Design the trip that tells a machine when its turning stage is at home. It rides on a flange rim of 108 mm diameter. Heights count from the flange's underside.

Two M2.5 threads enter the rim radially, 7.5 mm up and 15° apart, at 9° to one side and 6° to the other side of the trip's middle. Their washers are 6 mm across. The machine's switch needs a surface at 65 mm radius, 31° long, between 11 and 14.5 mm high. A standing disc, 107 mm across, begins at 14.5 mm, so nothing may reach in over the flange.

The trip must be adjustable by at least 5° in all after assembly. The switch touches it once a turn, at up to 60 rev/min, in a dry factory. We build 40 a year.

The switch wants a surface 11 mm out from the rim, but the screws want a short grip. The section is therefore an L. A base 5 mm thick and 7 mm high lies on the rim, and a lip 3.5 mm high reaches out to 65 mm. The base starts 4 mm above the flange's underside, and the lip ends at 14.5 mm. The inner radius of 54 mm keeps it clear of the standing disc.

With square ends, the lip's corner would strike the switch at 0.41 m/s at 60 rev/min. So each end has a straight ramp outside the 31°, which leaves the 65 mm radius at 30° to the running direction and falls to 59 mm. It lifts the switch at 0.24 m/s at most. Each ramp takes about 12.6°, and the whole part is 57° long, so the ramps run out through the base's corners. A switch that trips part way up a ramp signals for longer than the 31°. The machine's designer must see that the free switch reaches in no further than 59 mm radius, or it meets the base's square end.

Two slots, 11 x 2.7 mm, take the screws. They allow about 7° in all, roughly 5° one way and 2° the other, before a screw meets a slot's end. The slots lie 3.5 mm up the base, so the 6 mm washers pass under the lip with 0.5 mm to spare.

Stainless steel 303 stays free of rust without a coating that the switch would wear off. The curves and ramps are milled from the underside, and the slots are cut from the front.

The part in FreeCAD (millimetres):

```python
"""Cam. The home switch's cam, about the stage's axis, its middle on +x. z = 0 is the cam's underside, 4 mm above the flange's."""

import FreeCAD as App
import Part
from FreeCAD import Vector

FLANGE_D = 108
CAM_SPAN = 31  # of the surface that holds the switch in
CAM_ENDS, RAMP_ANGLE = 57, 30  # from end to end; each ramp takes 12.6 degrees and runs out through the base's corner
CAM_BASE_R, CAM_LIP_R = 59, 65
CAM_BASE_H = 7
CAM_H = 10.5
CAM_SLOT_X, CAM_SLOT_L, CAM_SLOT_W, CAM_SLOT_Z = 7.8, 11, 2.7, 3.5

ORIGIN, AXIS = Vector(0, 0, 0), Vector(0, 0, 1)


def section(*points):
    """The half section of a turned piece, from its corners (diameter, z)."""
    outline = [Vector(d / 2, 0, z) for d, z in points]
    return Part.Face(Part.makePolygon(outline + outline[:1]))


def slot(y, z):
    """A slot along y, cut from the axis out to the lip."""
    r = CAM_SLOT_W / 2
    half = CAM_SLOT_L / 2 - r
    a, b = Vector(0, y - half, z - r), Vector(0, y + half, z - r)
    c, d = Vector(0, y + half, z + r), Vector(0, y - half, z + r)
    wire = Part.Wire([
        Part.LineSegment(a, b).toShape(),
        Part.Arc(b, Vector(0, y + half + r, z), c).toShape(),
        Part.LineSegment(c, d).toShape(),
        Part.Arc(d, Vector(0, y - half - r, z), a).toShape(),
    ])
    return Part.Face(wire).extrude(Vector(CAM_LIP_R, 0, 0))


cam = section((FLANGE_D, 0), (2 * CAM_BASE_R, 0), (2 * CAM_BASE_R, CAM_BASE_H), (2 * CAM_LIP_R, CAM_BASE_H),
              (2 * CAM_LIP_R, CAM_H), (FLANGE_D, CAM_H)).revolve(ORIGIN, AXIS, CAM_ENDS)
cam.rotate(ORIGIN, AXIS, -CAM_ENDS / 2)

for side in (-1, 1):  # ramps
    ramp = Part.makeBox(CAM_LIP_R, CAM_LIP_R, 3 * CAM_H, Vector(0, -CAM_LIP_R / 2, -3 * CAM_H / 2))
    ramp.rotate(ORIGIN, AXIS, side * RAMP_ANGLE)
    ramp.translate(Vector(CAM_LIP_R, 0, 0))
    ramp.rotate(ORIGIN, AXIS, side * CAM_SPAN / 2)
    cam = cam.cut(ramp)

for y in (-CAM_SLOT_X, CAM_SLOT_X):
    cam = cam.cut(slot(y, CAM_SLOT_Z))

result = cam.removeSplitter()
Part.show(result)
```
